- Holds a small servo motor in a robot's elbow and lets its belt be tensioned.
- Datum: the motor's axis, y across the arm, z up.
- Motor: 28 mm square, 20 mm pilot, two M3 threads on a 32 mm circle at 45° and 225°.
- Fixed to two posts with M4 threads at (20.3, -11.4) and (34.8, 6.6).
- The driven pulley lies 58.1 mm away, 27° below the +y direction. The centre distance must adjust by at least 1 mm either way.
- Overhead: a cast roof at z = 14.1 from y = 22.8 onwards, and a plastic cover at z = 15.6 before that.
- There are 3 mm between the motor's face and the posts.
- Belt pull about 30 N. The motor's brake gives off 2.4 W, which should go into the posts.
- 1,000 a year.

The space between motor and posts fixes the thickness at 3 mm, and the belt pull is small. Heat decides the material. Over the 23 mm to the nearer post the plate is about 28 mm wide, so 2.4 W costs 2.4 × 0.023/(167 × 84e-6) = 4 K in 6061. In steel it would be some 13 K. It is laser cut and tumbled, and left bare.

The posts stand to one side of the motor, so the plate is a lopsided arm. Its upper edge is hollowed between the motor and the far post, which keeps it 2 mm below the cast roof. At the motor's upper screw it rises to 15.3 mm, just under the cover, to leave metal round the hole.

Both post holes are slots along y, 4.5 mm wide, with 1.5 mm of travel either way. The belt runs 27° off that line, so the centre distance changes by 1.5 × cos 27° = 1.3 mm. The pilot hole has 0.3 mm of play on the motor's 20 mm pilot.

The model, in FreeCAD:

```python
"""Elbow motor plate, drawn flat: x here is the brief's y, and y its z. The motor's face is at z = 0, and the posts are on the +z side."""

import math
import FreeCAD as App
import Part
from FreeCAD import Vector


def polar(radius, angle, centre=(0, 0)):
    return centre[0] + radius * math.cos(math.radians(angle)), centre[1] + radius * math.sin(math.radians(angle))


def ring(diameter, count, first=0, centre=(0, 0)):
    """The centres of a bolt circle."""
    return [polar(diameter / 2, first + 360 * k / count, centre) for k in range(count)]


ELBOW_OFFSET = 50
BELT_PITCH = 3
MOTOR_TEETH = 20
J4_TEETH, J4_BELT = 34, 198
MOTOR_PILOT, MOTOR_CIRCLE, MOTOR_SCREWS, MOTOR_PLATE = 20, 32, 2, 3  # 30 W


def pitch_radius(teeth):
    return teeth * BELT_PITCH / (2 * math.pi)


def belt_centres(teeth, belt):
    """The distance between the pulleys at which that joint's belt is taut."""
    big, small = pitch_radius(teeth), pitch_radius(MOTOR_TEETH)
    free = belt - math.pi * (big + small)
    return (free + math.sqrt(free ** 2 - 8 * (big - small) ** 2)) / 4


J4_MOTOR = polar(belt_centres(J4_TEETH, J4_BELT), 153, (0, ELBOW_OFFSET))
SLOT_TRAVEL = 1.5
J4_POSTS = [(-31.5, 65), (-17, 83)]


def tangents(circles):
    """The straights of a band laid anticlockwise round circles (u, v, radius); a negative radius is a hollow."""
    straights = []
    for a, b in zip(circles, circles[1:] + circles[:1]):
        angle = math.degrees(math.atan2(b[1] - a[1], b[0] - a[0]) - math.acos((a[2] - b[2]) / math.dist(a[:2], b[:2])))
        straights.append((Vector(*polar(a[2], angle, a), 0), Vector(*polar(b[2], angle, b), 0)))
    return straights


def outline(circles):
    """The face inside that band."""
    straights = tangents(circles)
    edges = []
    for (start, end), (onward, _), (u, v, radius) in zip(straights, straights[1:] + straights[:1], circles[1:] + circles[:1]):
        centre = Vector(u, v, 0)
        middle = centre + ((end + onward) * 0.5 - centre).normalize() * abs(radius)
        edges.append(Part.LineSegment(start, end).toShape())
        edges.append(Part.Arc(end, middle, onward).toShape())
    return Part.Face(Part.Wire(edges))


def slot(u, v, travel, diameter):
    """A slot along x, with its end centres that travel either side of (u, v)."""
    r = diameter / 2
    left, right = u - travel, u + travel
    return Part.Face(Part.Wire([
        Part.LineSegment(Vector(left, v - r, 0), Vector(right, v - r, 0)).toShape(),
        Part.Arc(Vector(right, v - r, 0), Vector(right + r, v, 0), Vector(right, v + r, 0)).toShape(),
        Part.LineSegment(Vector(right, v + r, 0), Vector(left, v + r, 0)).toShape(),
        Part.Arc(Vector(left, v + r, 0), Vector(left - r, v, 0), Vector(left, v - r, 0)).toShape()]))


J4_EARS = [(y - J4_MOTOR[0], z - J4_MOTOR[1]) for y, z in J4_POSTS]
circles = [(-12, -13, 3), (J4_EARS[0][0] + 1, J4_EARS[0][1] + 1, 6), (J4_EARS[1][0] + 1, J4_EARS[1][1] - 0.5, 6),
           (21, 18, -6), (11.5, 11.3, 4), (-12, 11.5, 3)]  # hollowed under the elbow's cast roof
slot_d = 4.5

plate = outline(circles).extrude(Vector(0, 0, MOTOR_PLATE))
holes = [Part.makeCylinder(MOTOR_PILOT / 2 + 0.15, MOTOR_PLATE)]
holes += [Part.makeCylinder(1.7, MOTOR_PLATE, Vector(x, y, 0)) for x, y in ring(MOTOR_CIRCLE, MOTOR_SCREWS, 45)]
holes += [slot(x, y, SLOT_TRAVEL, slot_d).extrude(Vector(0, 0, MOTOR_PLATE)) for x, y in J4_EARS]

result = plate.cut(holes)
Part.show(result)
```
